Background: a drone's port outer wing is built from spar, ribs and foam, with an upper and a lower skin glued on. This is the upper one; 60 a year.

- Span 1,833 mm. Chord 304 mm at the root, 230 at the tip. Thickness is 13.5% of chord at 30% from the nose, and the rear 40% is a straight wedge.
- The skins meet at the nose, over a 12 mm tube. At capture a 10 mm rope strikes the nose and slides out along it.
- Control surfaces hinge 75 mm ahead of the trailing edge. Their round noses have a 9.7 mm radius and swing 20 degrees each way.
- Ribs stand every 305 mm, with foam of 40 g/l between.
- Servo hatches of 75.2 mm lie 43, 653 and 1,263 mm from the root, 128 mm ahead of the trailing edge.
- M6 bolts with heads up to 10.5 mm go in from above: 113 mm out, at 180 and 204 mm ahead; 1,785 and 1,813 mm out, at 185.
- Lift is 520 N on the panel at 3 g. No fuel comes near.

520 N over about 0.49 m² is only 1.1 kPa, and foam backs most of the skin between the ribs. It can be thin, but must take knocks on deck. Polycarbonate sheet is tough and forms well, and no fuel comes near to crack it. Liquid threadlocker and strong solvents would, so the bolts have dry locking patches, and glue, paint and cleaner must be safe for it. I form it over a tool to a 1.2 mm wall, which comes to about 0.5 kg.

The piece stops at the nose seam, so it has no undercut and lifts off its tool. Its edge stands back 0.09 mm there for trimming; the tube behind laps the joint, and backs it against the rope. At the rear it ends 80.5 mm ahead of the trailing edge, and overlaps the control surface's nose with about 1.6 mm of clearance.

Three 76 mm openings take the hatches. Four 12 mm holes let the bolts and their heads through, so the bolts clamp the spar and not the skin.

The model, in FreeCAD:

```python
"""Port upper skin."""

import math
import FreeCAD as App
import Part
from FreeCAD import Vector

SIDES = (1, -1)
BOND = 0.15  # glue line
TRIM = 0.09
INCIDENCE = 2.7
BAY, RIB_T = 610, 3  # pitch of the flap and the ailerons
PANEL, ROOT_CHORD, TIP_CHORD = 3 * BAY + RIB_T, 304, 230
THICK, DROOP, EDGE = 0.135, 0.06, 0.8  # thickness and nose droop in chords; half the trailing edge
CREST, STRAIGHT = 0.3, 0.6  # thickest place, and where the straight wedge begins, in chords
WING_SKIN = 1.2
SKIN_END = 80.5
SPAR_BACK, SPAR_UP = 185, 5.7  # the spar's axis at the tip, from the trailing edge and the chord plane
SPARS = {"Inner spar": (58, 28, 2.1), "Middle spar": (50, 23, 1.8), "Outer spar": (36, 19, 1.7)}
SPAR_SHIFT = {name: SPARS["Outer spar"][0] / 2 + sum(size[2] + BOND for size in list(SPARS.values())[k:-1]) - SPARS[name][0] / 2 for k, name in enumerate(SPARS)}  # of its axis, aft


def cos(a):
    return math.cos(math.radians(a))


def steps(a, b, count):
    return [a + (b - a) * k / (count - 1) for k in range(count)]


SPAR_IN_WING = App.Placement(Vector(0, -SPAR_BACK, SPAR_UP), App.Rotation(Vector(1, 0, 0), INCIDENCE))  # the spars stand upright


def holes(d, places, depth, above=0):
    """Holes that go down from each place, a point and the way up."""
    return [Part.makeCylinder(d / 2, depth + above, point - up * depth, up) for point, up in places]


def half_thickness(u):
    """The aerofoil's thickness at u chords from the nose, as a share of its greatest: a NACA nose and a straight wedge."""
    if u < CREST:
        return (0.2969 * math.sqrt(max(u, 0)) - 0.126 * u - 0.3516 * u ** 2 + 0.2843 * u ** 3 - 0.1015 * u ** 4) / 0.10003
    run = STRAIGHT - CREST
    bow = 1 / (2 * run * (1 - CREST) - run * run)
    return 1 - bow * (u - CREST) ** 2 if u < STRAIGHT else 2 * bow * run * (1 - u)


def foil_point(chord, u, side):
    """(Y, Z) on the upper (1) or lower (-1) face; the trailing edge is the origin."""
    mean = DROOP * (1 - u - (max(STRAIGHT - u, 0) / STRAIGHT) ** 2)
    return (u - 1) * chord, chord * (mean + side * THICK / 2 * half_thickness(u)) + side * EDGE * min(u / STRAIGHT, 1)


def foil(chord, wall=0, back=0, count=13):
    """Points from the upper trailing edge round the nose to the lower; cut off 'back' ahead of the trailing edge, and one wall further in."""
    point = lambda t: foil_point(chord, (1 - back / chord) * (1 - cos(90 * t)), 1 if t > 0 else -1)
    points = []
    for t in steps(1, -1, 2 * count - 1):
        (y, z), (y0, z0), (y1, z1) = point(t), point(t + 0.001), point(t - 0.001)
        run = math.hypot(y1 - y0, z1 - z0)
        points.append((y - wall * (z1 - z0) / run * (abs(t) < 1), z + wall * (y1 - y0) / run * (t != 0)))
    return points


def curve(points):
    line = Part.BSplineCurve()
    line.interpolate(Points=points, Parameters=[float(k) for k in range(len(points))])
    return line


def arcs(points, every):
    """The curve through the points, as an edge for every so many of them."""
    line = curve(points)
    return [line.toShape(float(k), float(k + every)) for k in range(0, len(points) - 1, every)]


def mix(a, b, share):
    return a + (b - a) * share


WING_BOLTS, KEY_HOLE = [(113, s * 12) for s in SIDES], 12  # the holes in the skin over the bolts are taped for flight
HATCH_S = 40
HATCH_BACK = 128
HATCH_D = 76
HATCH_R = 450
SHAPE = dict(back=SKIN_END, count=15)


def wing_section(s, wall=0):
    """The outer panel's aerofoil s from its root, as far aft as the skins reach."""
    root, tip = (foil(chord, wall, **SHAPE) for chord in (ROOT_CHORD, TIP_CHORD))
    return [(mix(a[0], b[0], s / PANEL), mix(a[1], b[1], s / PANEL)) for a, b in zip(root, tip)]


def skin_point(s, back, side=1):
    chord = mix(ROOT_CHORD, TIP_CHORD, s / PANEL)
    return Vector(s, *foil_point(chord, 1 - back / chord, side))


def hatch_in_wing(bay):
    s = bay * BAY + RIB_T + HATCH_S
    front, middle, rear = (skin_point(s, HATCH_BACK + d) for d in (HATCH_D / 2, 0, -HATCH_D / 2))
    sag = HATCH_D ** 2 / 8 / HATCH_R
    up = Vector(1, 0, 0).cross(rear - front)
    up.normalize()
    return Vector(s, middle.y, (middle.z + (front.z + rear.z) / 2 + sag) / 2), up


def key_hole_in_wing(name, s, y):
    """Over a spar's bolt, level with the skin."""
    point = SPAR_IN_WING.multVec(Vector(s, SPAR_SHIFT[name] + y, SPARS[name][1] / 2))
    up = SPAR_IN_WING.Rotation.multVec(Vector(0, 0, 1))
    return point + up * (skin_point(point.x, -point.y).z - point.z), up


HATCHES_IN_WING = [hatch_in_wing(k) for k in range(3)]
HOOK_BOLT_S = (PANEL - 48, PANEL - 20)
SPAR_HOLES = {"Inner spar": WING_BOLTS, "Outer spar": [(s, 0) for s in HOOK_BOLT_S]}
KEY_HOLES_IN_WING = [key_hole_in_wing(name, s, y) for name, points in SPAR_HOLES.items() for s, y in points]
UPPER_SKIN_HOLES = [(HATCH_D, HATCHES_IN_WING, 6), (KEY_HOLE, KEY_HOLES_IN_WING, 5)]


def skin_line(s, wall):
    """From the skin's aft edge to the seam at the nose."""
    points = wing_section(s, wall)
    *points, nose = [Vector(s, *p) for p in points[:len(points) // 2 + 1]]
    return [*points, nose + Vector(0, 0, TRIM)]


def wing_skin(openings=()):
    def half(s):
        outer, inner = (skin_line(s, wall) for wall in (0, WING_SKIN))
        return Part.Wire([
            *arcs(outer, 2),
            Part.LineSegment(outer[-1], inner[-1]).toShape(),
            *arcs(inner[::-1], 2),
            Part.LineSegment(inner[0], outer[0]).toShape(),
        ])

    skin = Part.makeLoft([half(0), half(PANEL - TRIM)], True, True)
    for d, places, depth in openings:
        skin = skin.cut(holes(d, places, depth, 3))
    return skin


result = wing_skin(UPPER_SKIN_HOLES)
Part.show(result)
```
